Cold R134a vapour comes up out of a chiller's tank and must cross to the suction accumulator behind it. The pipe you are to design makes that crossing.

Take y back from the cabinet's front and z up from the floor, in mm. Both connections lie in one upright plane.

- Coil outlet: a stainless tube of 8 mm outside diameter, ending upright at y = 316, z = 465.
- Accumulator: a socket of 10.1 mm bore, mouth at y = 399, z = 495, facing up.
- The tank's lagging ends at z = 434. The hood's underside is at z = 552.
- The pipe gets 9 mm of foam all round, as it can fall to -10 °C.

Flow is an estimated 3.4 g/s at 14.5 kg/m³, and pressure loss here costs cooling power. Design pressure is 20 bar. The joints are made last, from above, and stay gas-tight. 1,500 a year.

Both connections point up, so an inverted U with two downward legs drops onto them together from above. Soft copper tube of 10 x 0.9 mm fits both without adapters. Its 8.2 mm bore slides over the 8 mm coil tube, and its outside enters the 10.1 mm socket. Each lap is 8 mm, with gaps of 0.1 and 0.05 mm a side for silver braze, which also joins copper to stainless.

The bore keeps the vapour slow: 3.4 g/s at 14.5 kg/m³ is 235 cm³/s, and over 52.8 mm² that makes 4.4 m/s.

The two bends have 20 mm radius, two diameters, with 43 mm of straight tube between them. I put the top run at z = 530. The bend then ends 15 mm above the accumulator's mouth, which leaves the torch a straight piece to work on. With its foam the pipe reaches z = 544, 8 mm below the hood.

The model, in CadQuery:

```python
"""Suction bend."""

import cadquery as cq

TANK_Y = 231
COIL_R = 85
COIL_TOP = 465
COIL_OUT = 50
COIL_Y = TANK_Y + COIL_R
RISER_Y = 399
SUCTION_TOP = 530
ACCUMULATOR_L = 130
ACCUMULATOR_Z = 365
D, WALL, RADIUS = 10, 0.9, 20

path = (
    cq.Workplane("YZ", origin=(COIL_OUT, 0, 0))
    .moveTo(COIL_Y, COIL_TOP - 8)
    .lineTo(COIL_Y, SUCTION_TOP - RADIUS)
    .tangentArcPoint((COIL_Y + RADIUS, SUCTION_TOP), relative=False)
    .lineTo(RISER_Y - RADIUS, SUCTION_TOP)
    .tangentArcPoint((RISER_Y, SUCTION_TOP - RADIUS), relative=False)
    .lineTo(RISER_Y, ACCUMULATOR_Z + ACCUMULATOR_L - 8)
)

result = (
    cq.Workplane("XY", origin=(COIL_OUT, COIL_Y, COIL_TOP - 8))
    .circle(D / 2)
    .circle(D / 2 - WALL)
    .sweep(path)
)
```
